Above each wheel of an indoor robot, a guard on the side wall must keep loose leads and grit from dropping into the gap between wall and tyre. Measured from the point where the wheel axis meets the wall's outer face, an M3 screw comes through 43.4 mm up and 3 mm toward the rear, on the left and the right wall alike, with a 0.8 mm plate already under it; the tyre's tread has a 41.1 mm radius and begins 19.25 mm out, and a sensor can begins 13.5 mm toward the front, 4 to 17 mm out and 47.9 mm up. The guard carries only its own weight and light knocks, and two are made a year.

A guard that carries nothing can be thin, so this one is 0.8 mm galvanised steel, laser-cut and folded once. The zinc saves painting.

The leg lies flat on the plate. The flange leaves its top and falls 18° outward, so it covers the gap like a small roof. It ends about 19 mm from the wall, just short of the tread's inner edge, and its lip stays 3.9 mm above the tread's top.

The flange is 25 mm wide at its root, or 12.5 mm to each side, which clears the sensor can by 1 mm. It narrows to 23 mm at the tip.

The screw sits toward the rear on both walls, so it falls on opposite sides of the part when the part is turned round. A 10 x 3.4 mm slot reaches both positions, and one shape serves left and right.

CAD program (CadQuery, mm):

```python
"""Upper shield. Here x points up and z out from the wall; the origin lies on the plate's outer face, 50.9 mm straight above the wheel axis."""

import math
import cadquery as cq

M3_HOLE = 3.4
SHIELD_T, SHIELD_R, SHIELD_SLOT, SHIELD_HOLE, SHIELD_TAPER = 0.8, 1, 10, 7.5, 2
UPPER_SHIELD = dict(leg=12, flange=16.5, angle=108, root=25, tip=23)


def polar(radius, degrees, centre=(0, 0)):
    return (centre[0] + radius * math.cos(math.radians(degrees)), centre[1] + radius * math.sin(math.radians(degrees)))


SIDES = (1, -1)


def angle_section(leg, flange, angle, t, r):
    """A leg that lies along -x, a bend of inside radius r, and a straight flange folded up by the angle."""
    centre = (-(r + t), r + t)
    outer, inner = polar(r + t, angle - 90, centre), polar(r, angle - 90, centre)
    middle = angle / 2 - 90
    return (
        cq.Workplane("XZ")
        .moveTo(centre[0], t)
        .lineTo(-leg, t)
        .lineTo(-leg, 0)
        .lineTo(centre[0], 0)
        .threePointArc(polar(r + t, middle, centre), outer)
        .lineTo(*polar(flange, angle, outer))
        .lineTo(*polar(flange, angle, inner))
        .lineTo(*inner)
        .threePointArc(polar(r, middle, centre), (centre[0], t))
        .close()
    )


def shield(leg, flange, angle, root, tip):
    section = angle_section(leg, flange, angle, SHIELD_T, SHIELD_R)
    x, z = polar(SHIELD_R + SHIELD_T, angle - 90, (-(SHIELD_R + SHIELD_T), SHIELD_R + SHIELD_T))
    along = polar(1, angle)
    p = section.extrude(root / 2, both=True)
    face = cq.Plane(origin=(x, 0, z), xDir=(along[0], 0, along[1]), normal=(-along[1], 0, along[0]))
    for s in SIDES:
        p = p.cut(
            cq.Workplane(face)
            .polyline([(SHIELD_TAPER, s * root / 2), (flange, s * tip / 2), (flange, s * root / 2)])
            .close()
            .extrude(SHIELD_T)
        )
    slot = cq.Workplane("XY").center(-SHIELD_HOLE, 0).slot2D(SHIELD_SLOT, M3_HOLE, 90).extrude(SHIELD_T)
    return p.cut(slot)


result = shield(**UPPER_SHIELD)
```
